A small underwater vehicle sucks soft samples off the seabed through a mouthpiece carried beside one claw. Twelve mouthpieces are needed a year.

All lengths run forward along the wrist from its pitch pivot. A slit clamp ring, 28 mm in bore and 20 mm long, holds the part with its middle at 97 mm. The ring's axis is parallel to the wrist's and 122 mm from it. The fingertips are at about 354 mm, and the open fingers sweep out to 105.5 mm from the wrist's axis.

Behind the clamp, a push-in union for 18 mm hose screws in with an M20 x 1.5 stem, 14 mm long. The union's own bore is 15 mm. The mouth should end close to the fingertips, so that the pilot can see both at work. Expect seawater, grit and knocks against rock.

A straight tube is enough: the clamp positions it and the union connects it. I saw it from acetal tube, which doesn't corrode and withstands knocks.

The outside is 28 mm to suit the clamp, which puts its near side 108 mm from the wrist's axis, 2.5 mm clear of the open fingers. The bore is 14 mm, which leaves a 7 mm wall. At 18 mm, the hose's outside size, a sample would enter more freely. But the union's bore is 3 mm narrower than that, so a lump or stone of 15 to 18 mm would enter the mouth and jam at the union. At 14 mm it stays outside. Only the back end is drilled out, to 18.5 mm for the thread.

It runs from 70 to 345 mm. The back end stands 17 mm behind the clamp, where the union can be reached, and the mouth stops 9 mm short of the fingertips. The M20 thread is 17 mm deep for the 14 mm stem, and 4 mm of wall remains around it.

CAD program (FreeCAD, mm):

```python
"""Nozzle."""

import FreeCAD as App
import Part
from FreeCAD import Vector

Z = Vector(0, 0, 1)
PITCH = {3: 0.5, 4: 0.7, 5: 0.8, 6: 1, 8: 1.25, 10: 1.5, 12: 1.75, 20: 1.5}  # ISO metric; M20 is fine
NOZZLE_BORE = 14  # narrower than the union's 15, so that what enters can't jam there
NOZZLE_D = 28
NOZZLE_Z = (70, 345)


def holes(shape, points, along, *steps):
    """Cuts holes from the points; each step is (diameter, depth)."""
    for p in points:
        for d, depth in steps:
            shape = shape.cut(Part.makeCylinder(d / 2, depth, p, along))
    return shape


def tapped(shape, points, along, m, depth):
    """Cuts blind tapped holes, drilled three pitches deeper than their thread."""
    pitch = PITCH[m]
    return holes(shape, points, along, (m, depth), (round(m - pitch + 0.01, 1), depth + 3 * pitch))


base = Vector(0, 0, NOZZLE_Z[0])
nozzle = Part.makeCylinder(NOZZLE_D / 2, NOZZLE_Z[1] - NOZZLE_Z[0], base, Z)
nozzle = holes(nozzle, [base], Z, (NOZZLE_BORE, NOZZLE_Z[1]))
nozzle = tapped(nozzle, [base], Z, 20, 17)

result = nozzle.removeSplitter()
Part.show(result)
```
